Background: a battery module is a steel box that carries the modules stacked on it. This part is its front and both ends. Heights are from the plane it stands on.

- Outline in plan 540 × 350, with outside corners of R6 to match the rim welded on top. The rim's underside is at 168.5.
- A separate back panel, 490 wide, closes the middle of the rear.
- It stands on the shoulder of the module below, which is flat for 13.5 in from the outside.
- A drawn floor is fixed inside by an upright skirt between 16 and 26.
- A snap-in relief valve with a 30 mm barrel goes in the right end, 110 behind the middle and 105 up.
- Load from above: 2.4 kN at the bottom of the stack.
- The front and ends are on view, and hose water must stay out.
- 70,000 are needed a year.

One sheet for three sides leaves no seam on the visible corners. Flat, it is nearly 1.3 m long, so I have it cut and folded rather than build a die of that length. DC01 folds to the R6 corners, welds to rim, back and floor, and takes powder.

The sheet is 1.2 thick. Its ends turn in by 25 at the rear, which puts the seams with the back panel out of sight.

A flange 7 wide is turned inward along the bottom of each side and spreads the load on the shoulder below. It stops 20 short of the corners, with reliefs at its ends, so that the corners can be folded after it. The three flanges total 1,120 mm, so 2.4 kN puts 1.8 MPa in the wall above them.

The valve's hole is 30.3, cut while the sheet is flat.

The part in CadQuery (millimetres):

```python
"""Module wall."""

import cadquery as cq

WIDTH, DEPTH, CORNER = 540, 350, 6
PITCH = 170
WALL_T = 1.2
RIM_T = 1.5
RETURN = 25  # the wall turns in so far at the back, to a seam that is welded and ground flush
FOOT_W, FOOT_END, SEAM = 7, 20, 1  # flange that a tier stands on, its distance from the corners, gap there
GLAND_PLAY = 0.3
VALVE_AT = (110, 105)
VALVE_D = 30
UP = (True, True, False)


def foot_flange(length):
    """The flange that a wall stands on: along x, outer face on y = 0, turned toward +y."""
    return (
        cq.Workplane("YZ")
        .moveTo(0, 3 * WALL_T)
        .lineTo(0, 2 * WALL_T)
        .tangentArcPoint((2 * WALL_T, 0), relative=False)
        .lineTo(FOOT_W, 0)
        .lineTo(FOOT_W, WALL_T)
        .lineTo(2 * WALL_T, WALL_T)
        .tangentArcPoint((WALL_T, 2 * WALL_T), relative=False)
        .lineTo(WALL_T, 3 * WALL_T)
        .close()
        .extrude(length / 2, both=True)
    )


def skin(low, high):
    """Front and both ends of a tier in one sheet."""
    plane = cq.Workplane("XY", origin=(0, 0, low))
    outside = plane.box(WIDTH, DEPTH, high - low, centered=UP).edges("|Z").fillet(CORNER)
    inside = (
        plane.box(WIDTH - 2 * WALL_T, DEPTH - 2 * WALL_T, high - low, centered=UP)
        .edges("|Z")
        .fillet(CORNER - WALL_T)
    )
    back = plane.center(0, DEPTH / 2).box(WIDTH - 2 * RETURN, 4 * WALL_T, high - low, centered=UP)
    return outside.cut(inside).cut(back)


def wall(height, seam, *holes):
    """That sheet with a foot flange on each of its three sides, and holes (y, z, diameter) in its right end."""
    sheet = skin(seam, height)
    for (x, y), turn, side in (((0, -DEPTH / 2), 0, WIDTH), ((WIDTH / 2, 0), 90, DEPTH), ((-WIDTH / 2, 0), -90, DEPTH)):
        relief = cq.Workplane("XY").box(
            side - 2 * FOOT_END + 2 * WALL_T, 4 * WALL_T, 2.5 * WALL_T, centered=UP
        )  # bend reliefs
        flange = foot_flange(side - 2 * FOOT_END)
        sheet = sheet.cut(relief.rotate((0, 0, 0), (0, 0, 1), turn).translate((x, y, 0)))
        sheet = sheet.union(flange.rotate((0, 0, 0), (0, 0, 1), turn).translate((x, y, 0)))
    for y, z, d in holes:
        sheet = sheet.cut(
            cq.Workplane("YZ", origin=(WIDTH / 2, y, z)).circle(d / 2).extrude(2 * WALL_T, both=True)
        )
    return sheet


result = wall(PITCH - RIM_T, SEAM, (*VALVE_AT, VALVE_D + GLAND_PLAY))
```
